Close the underside of a motor that runs on 340 V. The base plate has a round recess for this, 108 mm across and 3 mm deep, with six M3 threads on a 98 mm circle, the first at 30 degrees. The stage stands on a flat granite block, so nothing may project from the recess. Inside, a connector hangs to 0.5 mm above the recess's floor, and a slot for leads reaches 52.5 mm from the axis; both must be covered. A rotor neck, 25 mm across, turns in the middle at up to 1,200 rpm and ends within the recess. It must never touch, yet dust should stay out. The cover is touchable once the stage is lifted, so it needs a sound earth through the plate. It carries no load but its own weight. Two hundred a year.

A flat disc does this job, so it is laser-cut from 5052 sheet. Its 107 mm diameter drops into the recess with 0.5 mm all round and still overlaps the lead slot by 1 mm.

The screws have to be countersunk to stay inside the recess, and that sets the thickness. An M3 countersink, 6.7 mm across, runs 1.7 mm deep to its 3.4 mm hole. In 2.5 mm sheet that leaves 0.8 mm of straight hole; in 2 mm it would leave only 0.3 mm. The outer face then lies 0.5 mm clear of the granite.

The centre hole is 27 mm, a 1 mm gap round the turning neck. After tumbling the disc is black anodised, with the countersinks left bare: the coat insulates, and the screw heads carry the earth to the plate.

CAD program (FreeCAD, mm):

```python
"""Bottom cover."""

import math
import FreeCAD as App
import Part
from FreeCAD import Vector


def polar(radius, angle):
    return radius * math.cos(math.radians(angle)), radius * math.sin(math.radians(angle))


def bolt_circle(diameter, count, start=0):
    return [polar(diameter / 2, start + 360 * k / count) for k in range(count)]


CLEARANCE = {2: 2.4, 3: 3.4, 4: 4.5, 5: 5.5, 6: 6.6}
COUNTERSINK_D = 6.72  # ISO 10642 M3
COVER_RECESS_D = 108
HUB_NOSE_D = 25
COVER_D, COVER_T, COVER_BORE = COVER_RECESS_D - 1, 2.5, HUB_NOSE_D + 2
COVER_SCREWS = bolt_circle(98, 6, 30)


def drill(point, d, depth):
    return Part.makeCylinder(d / 2, depth, point)


def countersink(point, depth):
    cone = Part.makeCone(COUNTERSINK_D / 2, 0, COUNTERSINK_D / 2, point)
    return cone.fuse(drill(point, CLEARANCE[3], depth))


cover = Part.makeCylinder(COVER_D / 2, COVER_T)
cover = cover.cut(Part.makeCylinder(COVER_BORE / 2, COVER_T))
for x, y in COVER_SCREWS:
    cover = cover.cut(countersink(Vector(x, y, 0), COVER_T))

result = cover.removeSplitter()
Part.show(result)
```
